We need 400,000 front legs a year for a 112 g toy drone, two on each. The leg hangs under an ABS cap at the end of an arm and must reach the floor, 33.3 mm below the cap's underside.

From that underside a spigot points down, 3.5 mm long. At its root it measures 6.86 mm along the arm and 8.46 mm across it, with corners rounded to 2.43 mm, and it narrows by 2.9° per side. The leg fits over it for good and should meet the cap's underside without a gap.

In the worst landing one leg takes 15 N upward and 5 N sideways at the foot. It will be scraped over floors and paving, and children will hold the aircraft by it. Every gram out here makes the aircraft slower to turn, so keep it light.

A hollow, tapered tube is light and leaves its mould easily. It measures 9 x 10.6 mm at the mouth and 5.6 x 7.2 mm at the foot. The 2.9° taper matches the spigot, so the mould needs no other draft and the joint centres to within 0.12 mm. A gap of 0.12 mm all round is left for adhesive.

The wall is 0.95 mm. The sideways 5 N over 33.3 mm bends the top with 167 N mm; on a section modulus of about 65 mm³ that is under 3 MPa, far below what ABS bears. The wall is therefore set by filling the mould rather than by strength.

The foot is closed, 1.5 mm thick against scraping, and rounded with 1.5 mm so that it slides instead of catching. The leg is ABS like the cap, so a thick, gap-filling solvent cement joins them.

The model, in build123d:

```python
"""Leg, foot down. The origin lies on the rotor's axis, 1.2 mm above the cap's underside; x points outward along the arm.
The mouth is at z = -1.2 and the floor at z = -34.5."""

import math
from build123d import *

ADD = Mode.ADD
CUT = Mode.SUBTRACT
SKIN = 0.95
ARMS = {
    "front": dict(pivot=(21.5, -34.5), z=34.5, length=78, sweep=-31, fold=110, ramp=(55.5, 59.5)),
    "rear": dict(pivot=(24, 34.5), z=14, length=74, sweep=32, fold=-116, ramp=(51, 56)),
}
CAP_T = 1.2
LEG_X, LEG_TOP, LEG_TIP, LEG_WALL = 2.8, (9, 10.6), (5.6, 7.6), SKIN  # the 7.6 is not used: the taper is even all round and makes the foot 7.2 wide


def tan(degrees):
    return math.tan(math.radians(degrees))


def box(x0, x1, y0, y1, r=0):
    return [(x0, y0, r), (x1, y0, r), (x1, y1, r), (x0, y1, r)]


def winding(points):
    return math.copysign(1, sum(a[0] * b[1] - a[1] * b[0] for a, b in zip(points, [*points[1:], points[0]])))


def inset(points, by):
    """The outline moved inward; the radii of its corners follow."""
    v = [Vector(p[0], p[1]) for p in points]
    turn = winding(points)
    out = []
    for k, p in enumerate(points):
        a, b = (v[k] - v[k - 1]).normalized(), (v[(k + 1) % len(v)] - v[k]).normalized()
        q = v[k] + Vector(-a.Y - b.Y, a.X + b.X) * (turn * by / (1 + a.dot(b)))
        r = max(p[2] - by * turn * math.copysign(1, a.cross(b).Z), 0.2) if len(p) > 2 and p[2] else 0
        out.append((q.X, q.Y, r))
    return out


def outline(points, plane=Plane.XY, at=0):
    """A face through corners (x, y) or (x, y, radius), on a plane."""
    points = list(points)[::int(winding(points))]
    v = [Vector(p[0], p[1]) for p in points]
    corners = []
    for k, p in enumerate(points):
        if len(p) < 3 or not p[2]:
            corners.append((v[k],))
            continue
        a, b = (v[k - 1] - v[k]).normalized(), (v[(k + 1) % len(v)] - v[k]).normalized()
        half = math.radians(a.get_angle(b)) / 2
        reach = p[2] / math.tan(half)
        corners.append((v[k] + a * reach, v[k] + (a + b).normalized() * (p[2] / math.sin(half) - p[2]), v[k] + b * reach))
    edges = []
    for here, then in zip(corners, corners[1:] + corners[:1]):
        if len(here) == 3:
            edges.append(Edge.make_three_point_arc(*here))
        if (then[0] - here[-1]).length > 1e-5:
            edges.append(Edge.make_line(here[-1], then[0]))
    return plane.offset(at) * Face(Wire(edges))


def prism(points, z0, z1, draft=0, mode=ADD, plane=Plane.XY):
    """Extrudes an outline from z0 to z1; it narrows on the way by the draft."""
    if draft:
        loft([outline(points, plane, z0), outline(inset(points, abs(z1 - z0) * tan(draft)), plane, z1)], ruled=True, mode=mode)
    else:
        extrude(outline(points, plane, z0), z1 - z0, dir=plane.z_dir, mode=mode)


def leg_section(size):
    return box(LEG_X - size[0] / 2, LEG_X + size[0] / 2, -size[1] / 2, size[1] / 2, size[0] / 2 - 1)


LEG_LEAN = math.degrees(math.atan((LEG_TOP[0] - LEG_TIP[0]) / 2 / (ARMS["front"]["z"] - CAP_T)))

floor = -ARMS["front"]["z"]
with BuildPart() as leg:
    prism(leg_section(LEG_TOP), -CAP_T, floor, LEG_LEAN)
    fillet(leg.faces().sort_by(Axis.Z)[0].edges(), 1.5)
    prism(inset(leg_section(LEG_TOP), LEG_WALL), -CAP_T, floor + 1.5, LEG_LEAN, CUT)

result = leg.part
```
